Two small lever switches per pedal select tone options: 6,000 a year, one circuit, two positions. Use the switch's mounting face on the lever's axis as datum, z up.

Above the face: a 0.4 mm washer, 1.2 mm of metal with a 5.4 mm hole, a 2 mm acrylic faceplate with a 5.3 mm hole, and a 1.6 mm nut. The washer sits in a round recess, 10.5 mm across, whose rim comes 0.4 mm below the datum, so the top of the case must fit inside it.

The switch is fitted from below, past a circuit board whose edges are 5 mm from the axis on one side and 6 mm on the next. Three wires at most are soldered on from below by hand.

The lever has a 3.64 mm ball and should tilt about 13 degrees each way. Signal currents only, dry indoor use.

I buy a sub-miniature changeover toggle with solder lugs. The common larger sizes wouldn't go into the recess; this case is 5.1 x 8.1 mm, 9.6 mm over its corners, so it fits the 10.5 mm circle and passes the board's edges.

The bushing is M5 x 0.5 and 5.6 mm long. The stack takes 5.2 mm, which leaves 0.4 mm of thread. That is little, but the nut is fully engaged.

A 3.7 mm bore holds the lever's ball with its centre 2.6 mm above the mounting face. The mouth, 3 mm higher, is what stops the lever at about 13 degrees.

The case is 9.5 mm deep. Three lugs, 4 mm long and 2.54 mm apart, point straight down, where the iron comes from.

The model, in CadQuery:

```python
"""Toggle."""

import cadquery as cq

TOGGLE_THREAD = (5, 0.5, 5.6)
PIVOT_Z = 2.6
LEVER_BORE = 3.7
TOGGLE_H = 9.5
PIN_PITCH = 2.54
LUG_L = 4

bushing = cq.Workplane("XY").circle(TOGGLE_THREAD[0] / 2).extrude(TOGGLE_THREAD[2])

# case with three lugs
case = cq.Workplane("XY").rect(5.1, 8.1).extrude(-TOGGLE_H)
lugs = (
    cq.Workplane("XY", origin=(0, 0, -TOGGLE_H))
    .rarray(1, PIN_PITCH, 1, 3)
    .rect(1.6, 0.5)
    .extrude(-LUG_L)
)

toggle = (
    bushing.union(case)
    .union(lugs)
    .faces(">Z")
    .workplane(origin=(0, 0, TOGGLE_THREAD[2]))
    .cskHole(LEVER_BORE, LEVER_BORE + 0.4, 90, depth=TOGGLE_THREAD[2] - PIVOT_Z + LEVER_BORE / 2)
)

result = toggle
```
